- One of two folding blades on a drone rotor that turns anticlockwise seen from above.
- Datum: the blade's pivot, 35 mm from the shaft; x runs outward.
- Thrust per blade: 23 N at 4,250 rpm in hover, 60 N at 6,900 rpm for seconds.
- Pivot: a bronze bush, 10 mm outside and 12 mm long, is pressed into the blade.
- Space between the hub's washers: 12.1 mm; a wave spring under the lower washer yields up to 0.5 mm more to a thick or swollen eye. A hub post stands 12.7 mm from the pivot's axis, on the shaft side.
- Neighbouring shafts are 700 mm away, with equal rotors.
- Spin holds the blade out; it is folded by hand for transport.
- Sun, rain, grit and pesticide.
- 18,000 a year, alike enough to be paired by moment.

A twisted blade needed 18,000 times a year, each alike, suits injection moulding. PA6-GF30 keeps a replacement blade cheap. The gate is at the eye.

The tip lies 257 mm from the pivot, so the radius is 292 mm and neighbouring discs stay 116 mm apart. Tip speed at 6,900 rpm is 0.292 x 723 = 211 m/s. The chord is widest, about 50 mm, near the inner third. Twist falls from 19 degrees to 7 at the tip, as the air meets the faster sections at a flatter angle. Thickness tapers to 1.4 mm, which keeps mass inboard.

The eye is 25 mm across, inside the 12.7 mm to the post, and 12.1 mm thick. A boss holds the bush, and a rib runs round it like a strap and fades into the shank; a 4.8 mm web between them avoids a solid lump. The pull is estimated at 3 kN. On about 160 mm² that is 19 MPa, with higher peaks at the bore, so a pull test is needed.

The part in build123d (millimetres):

```python
"""Blade CCW."""

import math
from functools import cache
from build123d import *

DRAFT = 0.6  # least draft of mouldings, degrees
BLADE_PIVOT_Y = 35
PIVOT_D = 8
PIVOT_LENGTH = 16
FRICTION_WASHER = 0.8
WAVE_GAP = 2.3
BLADE_ROOT = PIVOT_LENGTH - 2 * FRICTION_WASHER - WAVE_GAP
BLADE_EYE_D, BLADE_BUSH = 25, (10, PIVOT_D + 0.05, 12)  # the eye carries 3 kN at top speed; its bush: outside, bore, length
PROP_D = 584
BLADE = [(1, 11.8, -11.8, 0, 5.2, 5.1), (17, 12.4, -12.4, 3, 5.4, 5), (32, 14.5, -16.5, 13, 5.6, 3), (48, 17, -25, 19, 5), (64, 19, -31, 18.5, 4.6), (95, 19, -30, 15, 4.2),
         (130, 18, -27, 12, 3.8), (165, 16, -24, 10, 3.3), (200, 14, -21, 8.5, 2.8), (230, 11, -18, 7.5, 2.3), (248, 7, -16, 7, 1.9), (PROP_D / 2 - BLADE_PIVOT_Y, -1, -14, 7, 1.4)]
BLADE_BOSS_D, BLADE_WEB, BLADE_RIB, BLADE_RIB_RAMP = 17, 4.8, 2.6, (4, 20)  # a rib runs round the bush's boss like a strap, and fades into the shank
BLADE_EDGE = 0.9


def lean(depth, angle=DRAFT):
    return abs(depth) * math.tan(math.radians(angle))


def corners(x0, x1, y0, y1):
    return [(x0, y0), (x1, y0), (x1, y1), (x0, y1)]


def outline_order(points):
    """The corners, anticlockwise."""
    return points if sum(a[0] * b[1] - a[1] * b[0] for a, b in zip(points, points[1:] + points[:1])) > 0 else points[::-1]


def outline(points, r=0):
    """A sketch from its corners, rounded by r."""
    with BuildSketch(mode=Mode.PRIVATE) as sketch:
        Polygon(*outline_order(points), align=None)
        if r:
            fillet(sketch.vertices(), r)
    return sketch.sketch


def pad(sketch, z0, z1, draft=0, mode=Mode.ADD, on=Plane.XY):
    """Feature: the sketch extruded from z0 to z1 of the plane; it narrows by the draft."""
    solids = [Solid.extrude_taper(f, (0, 0, abs(z1 - z0)), draft) if draft else Solid.extrude(f, (0, 0, abs(z1 - z0))) for f in sketch.faces()]
    solids = [on.location * Pos(0, 0, z0) * (s if z1 > z0 else s.mirror(Plane.XY)) for s in solids]
    return add(solids, mode=mode)


def turned(profile, at=((0, 0),), mode=Mode.ADD, on=Plane.XY, r=0, arc=360):
    """Feature: an (r, z) profile revolved about the plane's normal, at each place."""
    with BuildSketch(Plane.XZ, mode=Mode.PRIVATE) as section:
        add(outline(profile))
        if r:
            fillet([v for v in section.vertices() if v.X > 0.01], r)
    solid = Solid.revolve(section.sketch.face(), arc, Axis.Z)
    return add([on.location * Pos(x, y) * solid for x, y in at], mode=mode)


def post(d, z0, z1, draft=0, at=((0, 0),), mode=Mode.ADD, on=Plane.XY):
    """Feature: round bosses, d across at z0."""
    return turned([(0, z0), (d / 2, z0), (d / 2 - lean(z1 - z0, draft), z1), (0, z1)], at, mode, on)


def bore(d, z0, z1, draft=0, at=((0, 0),), on=Plane.XY):
    """Feature: round holes, d across at z0."""
    return post(d, z0, z1, draft, at, Mode.SUBTRACT, on)


def blade_section(x, lead, trail, twist, thick, edge=BLADE_EDGE):
    """A cambered aerofoil across the blade, with a narrow land at each edge."""
    chord, sides = lead - trail, []
    for way in (1, -1):
        points = []
        for share in (0, 0.05, 0.15, 0.3, 0.5, 0.75, 1):
            y = lead - share * chord
            fullness = 2.6 * math.sqrt(share) * (1 - share)
            mean = (y - 0.25 * (lead + trail)) * math.tan(math.radians(twist)) + 0.008 * twist * chord * share * (1 - share)
            points.append((x, y, mean + way * (edge + (thick - edge) * fullness) / 2))
        sides.append(points)
    top, bottom = sides
    edges = [Edge.make_spline([Vector(p) for p in side], parameters=[0, 0.12, 0.25, 0.4, 0.57, 0.78, 1]) for side in sides]
    return Face(Wire([edges[0], Edge.make_line(top[-1], bottom[-1]), edges[1], Edge.make_line(bottom[0], top[0])]))


@cache
def make_blade_ccw(reamed=True):
    """It points along x from its pivot, with its leading edge toward +y."""
    start, end = BLADE_RIB_RAMP
    with BuildPart() as rib:
        with BuildSketch(mode=Mode.PRIVATE) as strap:
            with Locations((end, 0)):
                SlotCenterToCenter(2 * end, BLADE_EYE_D)
                SlotCenterToCenter(2 * end, BLADE_EYE_D - 2 * BLADE_RIB, mode=Mode.SUBTRACT)
            add(outline(corners(end, 4 * end, -BLADE_EYE_D, BLADE_EYE_D)), mode=Mode.SUBTRACT)
        pad(strap.sketch, 0, BLADE_ROOT / 2, 1)
        split(bisect_by=Plane((start, 0, BLADE_ROOT / 2), z_dir=((BLADE_ROOT - BLADE_WEB) / 2 + 0.5, 0, end - start)), keep=Keep.BOTTOM)
    with BuildPart() as blade:
        loft([blade_section(*row) for row in BLADE])
        add([rib.part, rib.part.mirror(Plane.XY)])
        post(BLADE_EYE_D - BLADE_RIB, -BLADE_WEB / 2, BLADE_WEB / 2)
        for way in (1, -1):
            post(BLADE_BOSS_D, 0, way * BLADE_ROOT / 2, 1)
        for way in (1, -1):
            bore(BLADE_BUSH[0] - 0.2, way * BLADE_ROOT / 2, 0, DRAFT)
        if reamed:
            bore(BLADE_BUSH[0], -BLADE_ROOT, BLADE_ROOT)
    return blade.part


result = make_blade_ccw()
```
